We need the plate that ties a carton palletizing robot to a concrete floor, 100 a year. The datum is the robot's turning axis; x runs across and y to the rear.

The pedestal stands on top. Its foot is 470 mm square and open inside to 380 mm diameter, with four M20 x 50 screws at x, y = ±195 that pass through 25.4 mm of foot. M20 floor anchors hold the plate down, and four M16 screws level it. Two earth leads end on it with M6 screws, one near the right rear corner and one inside the pedestal, where an M4 screw also holds the lead's saddle.

The robot weighs about 670 kg. When it overruns its swing, the pedestal twists the plate with 17 kN m. The bay reaches from x = -625 to 625 and from y = -375 to 525. The hall is dry and dusty.

The plate has to pass 17 kN m from four pedestal screws to the floor, so it is one flat piece of 25.4 mm S235: plasma-cut, drilled and tapped in a jig, then painted. The threads and a 20 mm circle round each earth screw are masked, because paint under a lug would break the robot's earth. The thickness gives the M20 screws 24.6 mm of thread without nuts underneath, where nobody could reach them.

It measures 1,120 x 780 mm, with its middle 75 mm behind the axis, and stays inside the bay. Eight 22 mm anchor holes lie in two rows 700 mm apart, at x = ±170 and ±400. Shared by their distance from the middle, the outer anchors take about 5.2 kN each across the bolt. The M16 levelling threads sit further out, at x = ±500, clear of the anchors.

A 330 mm hole in the middle saves about 17 kg. It leaves a ledge inside the pedestal's 380 mm opening, which carries the inner earth screw and the saddle.

CAD program (CadQuery, mm):

```python
"""Floor plate."""

from math import cos, radians, sin
import cadquery as cq

T25 = 25.4
PITCH = {3: 0.5, 4: 0.7, 5: 0.8, 6: 1, 8: 1.25, 10: 1.5, 12: 1.75, 16: 2, 20: 2.5}
CLEAR = {3: 3.4, 4: 4.5, 5: 5.5, 6: 6.6, 8: 9, 10: 11, 12: 13.5, 16: 17.5, 20: 22}


def polar(r, angle):
    return r * cos(radians(angle)), r * sin(radians(angle))


def corners(x, y, about=(0, 0)):
    return [(about[0] + i * x, about[1] + j * y) for i in (1, -1) for j in (1, -1)]


FLOOR_W, FLOOR_L, FLOOR_Y = 1120, 780, 75
ANCHORS = corners(170, 350, (0, FLOOR_Y)) + corners(400, 350, (0, FLOOR_Y))  # for M20 floor anchors
JACKS = corners(500, 350, (0, FLOOR_Y))  # M16 levelling screws
FLOOR_BORE, FLOOR_EARTH, INNER_EARTH = 330, (460, 410), (0, -177)
BASE_BOLTS = corners(195, 195)
SADDLE_THREAD = 8
FLOOR_SADDLE = polar(180, 300)


def tapped(body, d, points, depth):
    """Blind threads, drilled three pitches deeper."""
    return (
        body.pushPoints(points)
        .hole(d, depth)
        .pushPoints(points)
        .hole(d - PITCH[d], depth + 3 * PITCH[d])
    )


plate = (
    cq.Workplane("XY")
    .center(0, FLOOR_Y)
    .rect(FLOOR_W, FLOOR_L)
    .extrude(T25)
    .edges("|Z")
    .fillet(10)
    .faces(">Z")
    .workplane(origin=(0, 0, T25))
    .pushPoints(ANCHORS)
    .hole(CLEAR[20])
    .pushPoints(BASE_BOLTS)
    .hole(20)
    .pushPoints(JACKS)
    .hole(16)
    .pushPoints([(0, 0)])
    .hole(FLOOR_BORE)
)
plate = tapped(plate, 6, [FLOOR_EARTH, INNER_EARTH], 13)
plate = tapped(plate, 4, [FLOOR_SADDLE], SADDLE_THREAD)

result = plate
```
